A spin-test stand rests on pedestals of aluminium 6061 box section, 216 by 180 mm outside with 6 mm walls and 8 mm outer corners, and each tube's top is cut at 25 degrees across its 180 mm side; this part closes that opening for good. Measured from the bed, the cut is 220 mm up at the tube's middle and 262 mm at its high edge, while a table turns above it at 200 rpm with its flat underside at 275 mm. It carries no working load, stands in a dry test hall, and is needed eight times a year.

The sloping cut is longer than the tube: 180 / cos 25° = 198.6 mm. I close it with a flat plate, laser-cut from 4 mm 6061-T6, the same alloy as the tube, so the two weld together; paint follows after welding.

The plate measures 212 by 194.6 mm, so its edge lies 2 mm inside the tube's outline all round. That step gives a fillet weld a corner to sit in without any bevelling. The plate still covers at least 4 mm of the 6 mm wall. Its 6 mm corners follow the tube's 8 mm ones at the same 2 mm inset.

Thickness is limited by the table. With 4 mm, the cap's highest edge comes to 265 mm above the bed, which leaves 10 mm under the turning face. There are no holes, since nothing fastens here but the weld.

The model, in build123d:

```python
"""Pedestal cap, drawn level. z = 0 is its underside, which lies on the tube's sloping cut; the origin is the cut's middle, 220 above the bed.
y runs along the slope."""

import math
from build123d import *

def cos(degrees):
    return math.cos(math.radians(degrees))


PEDESTAL = (216, 180)
PEDESTAL_SLOPE = 25
CAP_T = 4
UNDER = (Align.CENTER, Align.CENTER, Align.MAX)
OVER = Rot(X=180)


def on(points, z=0, frame=Pos(), down=False):
    """Places at these points of a frame's plane at height z, looking up or down."""
    return [frame * Pos(x, y, z) * (OVER if down else Pos()) for x, y in points]


def holes(places, d, depth, mode=Mode.SUBTRACT):
    """Round holes that go into the face at each place."""
    with Locations(*places):
        Cylinder(d / 2, depth, align=UNDER, mode=mode)


size = (PEDESTAL[0] - 4, PEDESTAL[1] / cos(PEDESTAL_SLOPE) - 4)
thickness = CAP_T
radius = 6
bores = ()

with BuildPart() as part:
    with BuildSketch():
        RectangleRounded(*size[:2], radius) if radius else Rectangle(*size[:2])
    extrude(amount=thickness)
    for d, points in bores:
        holes(on(points, thickness), d, thickness)

result = part.part
```
